- Carries the staff's controls on the back of a service robot.
- Fits an opening 204 wide × 186 high with 12 mm corners, in a 4 mm ABS wall, and is bonded in.
- Datum: the wall's outer face at the opening's centre. The wall curves away, so at the side edges its outer face lies 7 mm deeper.
- Touch screen: bezel 190 × 124; body 166 × 100 with 6 mm corners, reaching 24 mm behind the bezel; four M3 threads, 7 deep, at ±89 and ±56 from its centre.
- Emergency stop and power button: 22 mm devices for a 22.3 mm hole, clamping a panel 1 to 6 mm thick. Nuts are 27 mm across flats. The stop's head is 40 mm across.
- Staff press the stop hard, with a palm.
- Ten a year, indoors.

A flat panel in a curved wall is the difficulty. A 4 mm sheet level with the wall's middle would miss it altogether at the sides, where the wall starts 7 mm deeper. A 10 mm slab, standing 1 mm proud in the middle, reaches 9 mm deep and still meets the side edges over about 2 mm. That is a narrow bond, but the top and bottom edges hold more toward the middle.

The slab is ABS, to bond with the wall, and is milled flat.

Ten millimetres is too thick for the buttons. A recess 40 mm across behind each leaves a 5 mm panel and room for the nut and a tubular box spanner. The jaws of an open spanner are too wide to go in.

The screen's centre sits 24 mm above the middle and the buttons 67 mm below it, 100 mm apart. This leaves 9 mm between the bezel and the stop's head. The screen's body has 0.5 mm of play all round, and M3 screws from behind hold it through 3.4 mm holes that its bezel hides.

CAD program (FreeCAD, mm):

```python
"""Console. z = 0 is its back, 9 mm inside the wall's outer face at the opening's centre; z points out of the robot, and y up.
CONSOLE_Y gives its back and front from the robot's own zero, where that outer face lies at 146."""

import FreeCAD as App
import Part
from FreeCAD import Vector

GLUE = 0.15
CONSOLE = (204, 186)
CONSOLE_Y = (137, 147)
SCREEN = (166, 100)
SCREEN_RISE = 24
SCREEN_SCREWS = (89, 56)
BUTTON_AT, BUTTON_HOLE = (50, -67), 22.3  # IEC 60947-5-1 panel holes
BUTTON_PANEL, BUTTON_RECESS = 5, 40  # IEC 60947-5-1 buttons clamp a panel of 1 to 6; a recess behind each takes its nut and a box spanner
BUTTON_SEAT = CONSOLE_Y[1] - BUTTON_PANEL
CLEAR = {3: 3.4, 4: 4.5, 5: 5.5, 6: 6.6, 8: 9, 10: 11}  # ISO 273 clearance holes


def pair(x, y):
    return [(x, y), (-x, y)]


def four(x, y, middle=0):
    return [*pair(x, middle + y), *pair(-x, middle - y)]


def rounded_box(width, height, radius, depth, middle=0):
    """A box from z = 0 up, centred on (0, middle), with its upright edges rounded."""
    box = Part.makeBox(width, height, depth, Vector(-width / 2, middle - height / 2, 0))
    return box.makeFillet(radius, [e for e in box.Edges if e.BoundBox.ZLength > depth / 2])


def holes(shape, spots, diameter, depth):
    """Cuts round holes from z = 0 up."""
    for x, y in spots:
        shape = shape.cut(Part.makeCylinder(diameter / 2, depth, Vector(x, y, 0)))
    return shape


thickness = CONSOLE_Y[1] - CONSOLE_Y[0]
console = rounded_box(CONSOLE[0] - GLUE, CONSOLE[1] - GLUE, 12, thickness)
console = console.cut(rounded_box(SCREEN[0] + 1, SCREEN[1] + 1, 6, thickness, SCREEN_RISE))
console = holes(console, four(*SCREEN_SCREWS, SCREEN_RISE), CLEAR[3], thickness)
console = holes(console, pair(*BUTTON_AT), BUTTON_HOLE, thickness)
console = holes(console, pair(*BUTTON_AT), BUTTON_RECESS, BUTTON_SEAT - CONSOLE_Y[0])

result = console
Part.show(result)
```
